Cell cultures are kept at 37 °C in a wet chamber that is wiped with 70% ethanol and disinfected at 120 °C for 4 hours; its floor, sides and ceiling are wanted as one part, 600 a year. With x from the middle and y running back from the cabinet's front face, it meets a stainless rear wall at y 425 mm, 693 x 556 mm inside with R50 corners, and ends at y -3 mm in a rim for a rubber seal, inside a 701.4 x 564.4 mm opening in the cabinet that it mustn't touch. Four 20 mm uprights, each circling at a radius of 12.7 mm, pass the floor at x ±63, y 138 and 306 mm, each through a 28 mm high collar with a 56 mm bore that is welded to the floor and carries a rubber bellows against spills, a gas sensor with an M20 thread passes the ceiling at x 165, y 330 mm, and a rack with 4 kg of dishes stands on the floor.

Wet air, ethanol and 120 °C call for stainless steel, and wiping calls for few seams. So floor, sides and ceiling are one sheet of 1.21 mm 304, laser cut, rolled round four R50 corners that a cloth can follow, welded and polished. It weighs about 2.41 x 0.428 x 9.6 = 9.9 kg.

The one lengthwise seam runs along the middle of the ceiling, away from standing spills and from the holes in the floor.

Those four holes are 56 mm across. An upright takes 10 mm of the radius and its orbit 12.7 mm, so 5.3 mm stays free all round. The sensor's hole is 20.4 mm.

The sheet is 428 mm long, so that its front edge stands 3 mm out of the cabinet for the seal to grip. About 3 mm stays free to the opening, and heating to 120 °C uses only 0.6 mm of that at each side.

Left plain, the floor's front edge wouldn't keep that gap. It hangs free between the sides: a 693 mm strip of this sheet sags under its own weight by 1.9 mm with rigid ends and by 9.6 mm with loose ones, and with these thin corners by about 3 mm. The rack's front feet would add 1 to 2 mm, and the edge would come down on the opening. So a 593 x 20 x 1.21 mm strip of 304, which adds 0.1 kg, is welded on edge under the floor 7 mm behind the cabinet's front face; that keeps the sag under 1 mm. With 0.6 mm for the heat, at least 3 - 1 - 0.6 = 1.4 mm stays free under the edge. The heater foil's designer is asked to start the foil under the floor behind the strip, at y 10 mm. The model below still lacks the four collars.

The part in build123d (millimetres):

```python
"""Chamber shell."""

from build123d import *

T18 = 1.21
ROOM_W, ROOM_D, ROOM_H, ROOM_R, FLOOR = 693, 444, 556, 50, 245
CEILING = FLOOR + ROOM_H
ROOM_Y = ROOM_D / 2
RIM = 3  # the chamber stands out of the front for the gasket to grip
SKIRT = 19
STRIP_H, STRIP_Y = 20, 7  # on edge under the floor, whose front would else sag onto the cabinet
SENSOR = (165, 330)
UPRIGHTS = [(x, y) for x in (-63, 63) for y in (-84, 84)]
FLOOR_HOLE = 56
UP = (0, 0, 1)
DOWN = (0, 0, -1)
RIGHT = (1, 0, 0)
BELOW = (Align.CENTER, Align.CENTER, Align.MAX)
CUT = Mode.SUBTRACT


def at(x, y, z, out=UP):
    """A place whose own z points along out; on an upright face its own y points up."""
    return Location(Plane((x, y, z), x_dir=RIGHT if out[2] else (-out[1], out[0], 0), z_dir=out))


DRIVE = Pos(0, ROOM_Y)


def drill(d, places, depth=15):
    with Locations(*places):
        Cylinder(d / 2, depth, align=BELOW, mode=CUT)


def outline(*corners):
    """A polygon; a corner's third number rounds it."""
    with BuildSketch() as shape:
        with BuildLine():
            Polyline([c[:2] for c in corners], close=True)
        make_face()
        for x, y, r in (c for c in corners if len(c) == 3):
            fillet(shape.vertices().sort_by_distance((x, y, 0))[0], r)
    return shape.sketch


def bent(t, *corners):
    """The section of a bent sheet that lies left of a line of corners; a third number is an inside radius other than t."""
    points = [Vector(c[:2]) for c in corners]
    normals = [Vector(UP).cross(b - a).normalized() for a, b in zip(points, points[1:])]
    near, far = [], []
    for corner, p, a, b in zip(corners, points, normals[:1] + normals, normals + normals[-1:]):
        q, turn, r = p + (a + b) * t / (1 + a.dot(b)), a.cross(b).Z, (*corner, t)[2]
        size = 3 if abs(turn) > 1e-6 else 2
        near.append((p.X, p.Y, r + t * (turn > 0))[:size])
        far.append((q.X, q.Y, r + t * (turn < 0))[:size])
    return outline(*near, *reversed(far))


def prism(plane, shape, start, end, mode=Mode.ADD, taper=0):
    """Extrudes a shape between two heights over a plane."""
    with BuildSketch(plane.offset(start)) as sketch:
        add(shape)
    extrude(sketch.sketch, end - start, dir=plane.z_dir, mode=mode, taper=taper)


def mirrored(*half):
    """A line of corners from left to right, from its right half."""
    return [(-x, *rest) for x, *rest in reversed(half)] + list(half)


def wrap(grow, t, start, end):
    """A sheet round the chamber, with its seam in the middle of the top."""
    x, low, high, r = ROOM_W / 2 + grow + t, FLOOR - grow - t, CEILING + grow + t, ROOM_R + grow
    prism(Plane.XZ, bent(t, *mirrored((x, low, r), (x, high, r), (0.05, high))), -end, -start)
    drill(FLOOR_HOLE, [DRIVE * Pos(x, y, FLOOR) for x, y in UPRIGHTS], 40)
    drill(40 if grow else 20.4, [at(*SENSOR, CEILING, DOWN)], 40)


with BuildPart() as shell:
    wrap(0, T18, -RIM, ROOM_D - SKIRT)
    with Locations((0, STRIP_Y, FLOOR - T18)):
        Box(ROOM_W - 2 * ROOM_R, T18, STRIP_H, align=(Align.CENTER, Align.MIN, Align.MAX))

result = shell.part
```
